- The straight-through pipe of a welded water tee: 10 m³/h comes in from the side and divides equally to both ends, or the reverse.
- Datum: the tee's centre.
- Each end goes into a flange's weld socket, 57.4 mm bore. The flange backs are 82 mm from the centre, and the socket floors 90 mm.
- The pipe's ends must not touch the floors, as the welds shrink.
- A side pipe, 57 mm outside and 50 mm bore, is welded on at the centre, square to this one. Its end is shaped to sit on the outside.
- Fresh river water at 7 bar, tested at 10.5 bar. Passages at least 25 mm clear.
- Make 120 a year.

Stock 57 x 3.5 mm pipe in 304 stainless fits the sockets, welds readily and stands fresh water. At test its hoop stress away from the opening is 1.05 × 57 / 7 = 8.6 MPa. Each end carries half the flow, at about 0.7 m/s in the 50 mm bore.

I saw it to 177 mm. Each end then stands 88.5 mm from the centre: 6.5 mm inside its socket, and 1.5 mm off the floor so the weld can shrink without loading the pipe.

One opening, 46 mm in diameter, is cut through one side only. It is 4 mm smaller than the side pipe's bore, so that pipe's inner edge rests on metal all round and the weld has something to fuse to. It is still far wider than the debris. The tee is pickled and passivated after welding, not before: the welds leave a heat tint, and river water would pit the steel under it.

The part in CadQuery (millimetres):

```python
"""Tee run."""

import cadquery as cq

PIPE_D = 57
PIPE_WALL = 3.5
PIPE_BORE = PIPE_D - 2 * PIPE_WALL
TEE_ARM = 100  # from the tee's centre to each seal face
BRANCH_HOLE = 46
FLANGE_T = 16
RAISED_H = 2
PIPE_SOCKET_L = 8
WELD_GAP = 1.5  # between a pipe's end and the floor of its socket
PIPE_END = TEE_ARM - RAISED_H - FLANGE_T + PIPE_SOCKET_L - WELD_GAP

branch_hole = cq.Workplane("XY").circle(BRANCH_HOLE / 2).extrude(PIPE_D)

result = (
    cq.Workplane("XZ")
    .circle(PIPE_D / 2)
    .circle(PIPE_BORE / 2)
    .extrude(PIPE_END, both=True)
    .cut(branch_hole)
)
```
